- Turns 64° clockwise and so pushes a contact carrier 4.2 mm rearwards. It must stay on by itself.
- Datum: axis of rotation, z outwards from the panel. Angles run anticlockwise from a nose, seen from the front.
- Carrier: two opposite noses, from radius 10.1 outwards, tips at z 34.8 when off. Its bar passes behind the cam, with its front at z 30.1 when off. Steel pins above them have their undersides at z 38.3; the cam must pull on these if a contact welds, at up to 2 N m.
- Resistance: about 10 N up to 3.3 mm, where the contacts meet; then 43 N rising to 54 N.
- Driving rotor: two opposite wings, 53° wide and 12.2 in radius, at z 40.7 to 42.3, on a disc 15.7 mm across. When off they lie at 18° to 72° and opposite. They need 26° of free play.
- A torsion spring, 14.5 mm across, fills z 32.2 to 40.5 round the axis.
- The knob's spindle has a stem, 6.7 mm across at its tip, which ends at z 32 and takes the thrust.
- Stops: two fixed pegs, 12° wide, centred at 90° and 270°, from radius 12.5, at z 40.8 and above.
- Housing: a round recess, 29.4 mm across, takes the cam's front end. Its ledges at z 40.45 bear the cam when it pulls on the pins.
- 20,000 a year, greased.

The spring sits where a cam's hub would be, so the cam is a cup with a 16 mm bore. Its floor rests on the stem. It is moulded in polyarylamide with 50% glass, which the ribs need, as the next paragraph shows.

Two ribs, 2 mm thick, stand out to radius 12.3, between the carrier's noses and pins. The same rib therefore pushes the contacts shut and pulls them open. The pull decides the material. If an outer contact welds, the carrier tips and one rib takes the whole 2 N m: about 220 N square to its steep part, where the root is only 1.2 mm thick. At a lever of 1.5 mm, with 5 mm of root sharing the load, that is 330 N mm / 1.2 mm³ = 275 MPa. Damp PA6-GF30 stands only about 170 MPa in bending; polyarylamide with 50% glass stands about 400 MPa. The pull stretches the ribs' front roots, so these have 0.2 mm radii, which end 0.2 mm short of the pins. That strength is the plain grade's, which is HB and not V0. The cam holds no live metal, so it may be HB, but the plastic must still pass the glow wire at 650 °C.

The ramp follows the load. It drops 2.9 mm in 13° while only light springs resist, then 1.4 mm in the next 13° as the contacts meet and load up. Behind the crest it falls back slightly, so the contact load holds the cam on.

The disc at the front has two windows of 80°. They give the 53° wings their free play, and let the mould reach the ribs' front faces, so the tool needs no slides. The front half of the mould also forms the hub's side above the ribs, so there the hub widens rearwards by 0.6°. If it narrowed rearwards like the rest, it would grip that half by up to 0.08 mm. Notches of 76° in the rim meet the 12° pegs and leave 64° of travel.

The model, in build123d:

```python
"""Lift cam, in polyarylamide with 50% glass."""

from build123d import *

DRAFT = 0.6
CUT = Mode.SUBTRACT
GAP = 3.3
WIPE = 0.9
CREST = 0.1
STROKE = GAP + WIPE
BAR_Z = (26.1, 30.1)
TURN = 90
FREE_PLAY = 26
CAM_TURN = TURN - FREE_PLAY
CAM_R, CAM_Z, HUB_R, HUB_BORE, RIB_R, RIB_T, LAND_Z = 14.5, (40.6, 42.3), 9.7, 16, 12.3, 2, 34.8
RAMP = ((-6, 0), (34, 0), (47, 2.9), (60, STROKE + CREST), (70, STROKE - 0.15))  # degrees, lift: land, closing, wiping, a fall that locks it on
CAM_WINDOW, CAM_PEG, CAM_NOTCH_R = (-8, 72), (84, 96), 12.2  # the fixed pegs stop the cam at both ends
STEM_Z = 32
ROOT_R = 0.2  # at the ribs' front roots, which a pull on the pins stretches
SIDE_H, SIDE_LEAN = 9.5, 0.1  # the hub's side above the ribs leans in toward the front by 0.6 degrees, to leave the mould's front half


def drafted(sketch, z, mode=Mode.ADD, taper=DRAFT):
    """Extrudes an outline from z[0] to z[1]; it narrows on the way."""
    with BuildPart() as prism:
        extrude(sketch, abs(z[1] - z[0]), dir=(0, 0, 1), taper=taper)
    add(Pos(0, 0, z[0]) * (prism.part if z[1] > z[0] else prism.part.mirror(Plane.XY)), mode=mode)


def post(d, spots, z, mode=Mode.ADD):
    """Drafted round posts or holes."""
    with BuildSketch() as outline:
        with Locations(list(spots)):
            Circle(d / 2)
    drafted(outline.sketch, z, mode)


def sector(radius, angles, inner=0):
    """Two opposite sectors of a disc or ring."""
    with BuildSketch() as outline:
        for half in (0, 180):
            with BuildLine():
                arc = CenterArc((0, 0), radius, angles[0] + half, angles[1] - angles[0])
                Polyline(arc @ 1, (0, 0), arc @ 0)
            make_face()
        if inner:
            Circle(inner, mode=CUT)
    return outline.sketch


def cam_ribs(radii, z, ramp=RAMP):
    """Two opposite ribs of this radial section, which follow the ramp, and the hub's side above them."""
    with BuildPart() as ribs:
        for half in (0, 180):
            for (a0, lift0), (a1, lift1) in zip(ramp, ramp[1:]):
                with BuildSketch(Plane.XZ.rotated((0, 0, a0 + half))) as section:
                    rear, front = z[0] - lift0, z[1] - lift0
                    Polygon((radii[0], rear), (radii[1], rear), (radii[1], front), (HUB_R, front),
                            (HUB_R - SIDE_LEAN, front + SIDE_H), (radii[0], front + SIDE_H), align=None)
                    fillet(section.vertices().sort_by_distance((HUB_R, front, 0))[0], ROOT_R)
                if lift0 == lift1:
                    revolve(axis=Axis.Z, revolution_arc=a1 - a0)
                else:
                    helix = Edge.make_helix((lift1 - lift0) * 360 / (a1 - a0), lift1 - lift0, radii[0], lefthand=True)
                    sweep(path=Pos(0, 0, z[0] - lift0) * Rot(0, 0, a0 + half) * Rot(180, 0, 0) * helix, is_frenet=True)
        post(2 * RIB_R, [(0, 0)], (CAM_Z[0], CAM_Z[0] + SIDE_H), CUT)  # trims the side level with the hub
    return ribs.part


with BuildPart() as cam:
    with BuildSketch() as disc:
        Circle(CAM_R)
        add(sector(RIB_R + 0.4, CAM_WINDOW), mode=CUT)
        add(sector(CAM_R + 1, (CAM_PEG[0], CAM_PEG[1] + CAM_TURN), CAM_NOTCH_R), mode=CUT)
    drafted(disc.sketch, CAM_Z, taper=0)
    post(2 * HUB_R - 0.2, [(0, 0)], (CAM_Z[0], BAR_Z[1] + 0.3))  # lies just within the side above the ribs
    add(cam_ribs((HUB_R - 1, RIB_R), (LAND_Z, LAND_Z + RIB_T)))
    post(HUB_BORE, [(0, 0)], (CAM_Z[1], STEM_Z), CUT)  # houses the torsion spring

result = cam.part
```
